A switch handle turns 90 degrees in front of a 2 mm steel panel and is halted by two stops. The panel needs reinforcing there. Positions are from the shaft's axis, seen from the front.

- Shaft bush: 26 mm body through plate and panel; its flange, 9.7 mm deep, lies on the plate.
- The handle's hub turns 13 mm in front of the panel.
- Stops: M8 cap screws with 13 mm heads, 27.9 mm left and 35.3 mm down (off), and 44.4 mm right and 7.0 mm down (on). The panel's holes for them are 9 mm.
- A 10 mm peg on the hub strikes them at 45 mm radius. Its tip passes 5 mm in front of the panel.
- Blow: a 300 N pull can follow the handle through its last 47 mm, which is 14 J.
- Covers and screw heads begin 48 mm below the axis (the door, from 42 mm to the right, 47 mm), and a stud's head 82 mm to the right.
- The panel's top edge is 30 mm above the axis; the bend there begins at 26 mm.
- Indoors; 1,500 a year.

A 14 J blow on a stop would work a screw loose in 2 mm sheet alone. This flat plate of S235 brings the metal under both stops to 5 mm and ties them to the shaft's bush. It is laser-cut, which needs no tool at 1,500 a year, then tumbled and zinc plated.

The thickness is 3 mm because of the hub. With the bush's 9.7 mm flange it adds up to 12.7 mm, which leaves the hub 0.3 mm of play. The peg's tip clears the plate by 2 mm.

The plate, not the panel, sets the handle's travel. Its stop holes are 8.2 mm against the panel's 9 mm, and its 26.2 mm hole centres it on the bush. The stop screws also clamp it, so it needs no others.

The outline is 146 × 72 mm. A tab at the lower left reaches 47 mm below the axis, which leaves nearly 12 mm of metal under the centre of the off stop.

The plate's upper edge is 25 mm above the axis, which keeps it on the panel's flat, 1 mm short of the bend. At 31 mm it would stand 1 mm above the panel.

The model, in FreeCAD:

```python
"""Backing plate."""

import math

import FreeCAD as App
import Part
from FreeCAD import Vector

PLATE = 3
STUD_HOLE = 8.2
THROW = 90
STOP_R, STOP_ANGLE, PEG_D, CAP_HEAD = 45, -9, 10, 13
BUSH_D = 26


def polar(radius, angle):
    return Vector(radius * math.cos(math.radians(angle)), radius * math.sin(math.radians(angle)), 0)


PEG_LEAD = 2 * math.degrees(math.asin((PEG_D + CAP_HEAD) / 4 / STOP_R))
HANDLE_STOPS = [polar(STOP_R, a) for a in (STOP_ANGLE - THROW - 2 * PEG_LEAD, STOP_ANGLE)]


def holes(d, places):
    return [Part.makeCylinder(d / 2, PLATE + 2, p - Vector(0, 0, 1)) for p in places]


def outline(*points):
    corners = [Vector(x, y, 0) for x, y in points]
    return Part.Face(Part.makePolygon(corners + corners[:1]))


# The upper edge stays on the panel's flat, which ends 26 above the axis
plate = outline(
    (55, 25), (-91, 25), (-91, -27), (-44, -27), (-44, -47), (10, -47), (10, -27), (55, -27)
).extrude(Vector(0, 0, PLATE))
plate = plate.makeFillet(2, [e for e in plate.Edges if e.BoundBox.ZLength > PLATE / 2])
plate = plate.cut(holes(BUSH_D + 0.2, [Vector(0, 0, 0)]) + holes(STUD_HOLE, HANDLE_STOPS))

result = plate
Part.show(result)
```
